- One of two arms that carry a swivelling operator console, above and below it, on a sheet-steel column.
- Datum: the pivot's axis. The column's front is 48 mm behind; a steel backer inside it spans x = -65 to 35.
- Pivot: a shoulder screw 12 mm in diameter. A friction washer 40 mm across bears on one face, disc springs 25 mm across on the other.
- The console must turn 45 degrees, from facing straight ahead, and then stop. For this it carries a 10 mm shoulder screw 40 mm from the pivot. Seen from above, with x as zero, that screw stands at 205 degrees when the console faces ahead and at 250 degrees when fully turned.
- Load: the 40 kg console and 300 N from a leaning operator, all on the lower arm.
- 80 a year.

The arm is a short bracket, a friction face and an end stop in one. A flat S235 plate does all three: laser cut, with the pivot hole reamed to 12 mm, then welded to the column.

It is 100 mm wide, the full width of the backer, so the weld has firm metal behind it. It reaches 55 mm past the pivot, with 20 mm radii on the front corners, where people brush past.

A curved slot on a 40 mm radius, 10.5 mm wide, guides the console's screw. Its arc is shortened by the 0.25 mm of play at each end, so the screw stops at exactly 45 degrees. The slot begins 34.75 mm from the pivot, clear of the 20 mm radius of the washer. It lies in front of the pivot, away from the loaded root.

At the root, 40 x 9.81 + 300 = 690 N acts 48 mm out: 33 N m. With 6 mm of plate, 33,000 / (100 x 6² / 6) = 55 N/mm².

CAD program (FreeCAD, mm):

```python
"""Swivel lug. The curved slot ends the console's swing."""

import math

import FreeCAD as App
import Part
from FreeCAD import Vector

PANEL_PITCH, PANELS = 775, 10
BED_X0 = -PANELS * PANEL_PITCH / 2
END_T = 15
WALL_X0 = BED_X0 - END_T
CAB_X = WALL_X0
COLUMN_Y = -190
PIVOT_AT = (CAB_X - 55, COLUMN_Y - 48)
CONSOLE_ANGLE = 15
SWIVEL_RANGE = (-15, 30)
LUG_XS = (-65, 35)
LUG_T = 6
PIVOT_D = 12
LIMIT_R = 40
LIMIT_D = 10
LIMIT_PLAY = 0.25
LIMIT_ANGLE = 205


def polar(radius, angle):
    a = math.radians(angle)
    return Vector(radius * math.cos(a), radius * math.sin(a), 0)


def arc_slot(radius, start, end, width, height):
    r = width / 2
    mid = (start + end) / 2
    inner, outer = radius - r, radius + r
    arcs = [
        Part.Arc(polar(outer, start), polar(outer, mid), polar(outer, end)),
        Part.Arc(polar(outer, end), polar(radius, end) + polar(r, end + 90), polar(inner, end)),
        Part.Arc(polar(inner, end), polar(inner, mid), polar(inner, start)),
        Part.Arc(polar(inner, start), polar(radius, start) + polar(r, start - 90), polar(outer, start)),
    ]
    face = Part.Face(Part.Wire([arc.toShape() for arc in arcs]))
    return face.extrude(Vector(0, 0, height))


reach, play = COLUMN_Y - PIVOT_AT[1], math.degrees(LIMIT_PLAY / LIMIT_R)

lug = Part.makeBox(LUG_XS[1] - LUG_XS[0], reach + 55, LUG_T, Vector(LUG_XS[0], -55, -LUG_T / 2))
corners = [e for e in lug.Edges
           if abs(e.CenterOfMass.y + 55) < 0.01 and abs(e.CenterOfMass.z) < 0.01]
lug = lug.makeFillet(20, corners)

pivot = Part.makeCylinder(PIVOT_D / 2, LUG_T + 2, Vector(0, 0, -LUG_T / 2 - 1))

swing_start = LIMIT_ANGLE + CONSOLE_ANGLE + SWIVEL_RANGE[0] + play
swing_end = LIMIT_ANGLE + CONSOLE_ANGLE + SWIVEL_RANGE[1] - play
swing = arc_slot(LIMIT_R, swing_start, swing_end, LIMIT_D + 2 * LIMIT_PLAY, LUG_T + 2)
swing.translate(Vector(0, 0, -LUG_T / 2 - 1))

result = lug.cut(pivot).cut(swing)
Part.show(result)
```
